In a drone's landing gear, two spacers along the upper edge keep the front and rear arches apart; 400 a year. Each stands between two metal blocks whose facing sides are 88 mm apart. The faces are 10 mm high, and the spacer's axis lies at mid-height, 4.5 mm from the inboard end.

An M3 screw comes through each block on that axis, from a hole 4 mm wide at its mouth, and reaches 6.5 mm into the spacer. It is tightened to 0.5 N m, about 830 N, and the joint must stay tight through landings. A battery slides past 6 mm inboard of the axis, so nothing may stick out that far. It is used outdoors in dry weather.

Each screw pulls on the thread and presses the block against the end face, so the part must be metal; plastic would creep and let the joint loosen. I turn it from 6 mm 6061-T6 bar, faced to 88 mm.

At 6 mm it keeps 3 mm away from the battery's path and leaves 1.5 mm of wall around an M3 thread. The end face, inside a 0.3 mm chamfer and around the mouth of the block's hole, bears on 10.3 mm². At 830 N that is about 80 MPa, far under the alloy's yield.

Both ends are tapped 11 mm deep, so the screw's 6.5 mm can't run out of thread before it clamps. The 2.5 mm drill goes to 14 mm, to give the tap room. The middle 60 mm stays solid, since boring it through would save little. The bar's surface can stay bright in dry use.

CAD program (FreeCAD, mm):

```python
"""Top rod, the spacer between the blocks. Drawn on end: its axis is z and one end face lies on z = 0; in the gear it lies level."""

import FreeCAD as App
import Part
from FreeCAD import Vector

M3 = 3
TAP_DEPTH, TAP_DRILL, TAP_DRILL_DEPTH = 11, 2.5, 14  # in both ends
EDGE = 0.3  # chamfer round both ends
ROD_D, ROD_L = 6, 120
BLOCK_W = 16
TOP_ROD_L = ROD_L - 2 * BLOCK_W
diameter = ROD_D
length = TOP_ROD_L

rod = Part.makeCylinder(diameter / 2, length)
rod = rod.makeChamfer(EDGE, [e for e in rod.Edges if isinstance(e.Curve, Part.Circle)])
for end, inward in ((Vector(0, 0, length), Vector(0, 0, -1)), (Vector(0, 0, 0), Vector(0, 0, 1))):
    rod = rod.cut(Part.makeCylinder(M3 / 2, TAP_DEPTH, end, inward))
    rod = rod.cut(Part.makeCylinder(TAP_DRILL / 2, TAP_DRILL_DEPTH, end, inward))

result = rod
Part.show(result)
```
